- Four are needed per cart, 240 a year.
- The part ends the travel of a lift's crosshead if a limit switch fails. Two stops share each end.
- Datum: top of the floor plate, and the plane where the crosshead must halt.
- It stands on the floor plate beside a beam 100 high. The crosshead reaches 15 mm past that beam's side, and spans 171 to 259 mm above the floor.
- At one end of travel a wall stands 37 mm behind the halting plane. At the other there is nothing behind.
- A guide carriage travels with the crosshead. Its flange overhangs the beam's side by 5 mm, from 157 mm above the floor upward.
- Load: 45 kN motor peak on the pair, 22.5 kN each, pushing away from the crosshead.
- Dry, indoors, painted surroundings.

A rare but hard push, high above the floor, decides the shape. One 20 mm plate, laser cut from S355, stands on edge so that its depth resists the load; it welds to the floor and to the beam's side.

Only 37 mm is free behind the halting plane at the wall end, so the upright is 37 deep. The foot grows the other way instead, 65 mm out under the crosshead. It rises at 45 degrees to a knee at 145 mm, below the carriage.

The contact's middle is about 206 mm up. Near the knee the bending is 22.5 kN x 61 mm = 1,370 N m on a depth of about 40 mm, or 260 MPa. S355 holds that; S235 would yield. A 30 mm radius eases the inner corner there. The same shape serves both ends.

CAD program (CadQuery, mm):

```python
"""End stop. Stands on the floor against a beam's side. Its face is y = 0, and its foot runs under the crosshead. Heights count from the ground, 95 below the top of the floor plate."""

import cadquery as cq

FLOOR_Z = 95
BEAM = (60, 100, 4)
DECK_Z = FLOOR_Z + BEAM[1]
PIVOT_Z = 310
END_STOP_T, END_STOP_L = 20, 37

knee, top = DECK_Z + 45, PIVOT_Z + 30
stop = (
    cq.Workplane("YZ")
    .polyline([(END_STOP_L, FLOOR_Z), (END_STOP_L, top), (0, top), (0, knee), (-65, DECK_Z - 20), (-65, FLOOR_Z)])
    .close()
    .extrude(END_STOP_T / 2, both=True)
)
for y, z, radius in [(0, top, 4), (0, knee, 30), (-65, DECK_Z - 20, 20)]:
    stop = stop.edges(cq.selectors.NearestToPointSelector((0, y, z))).fillet(radius)

result = stop
```
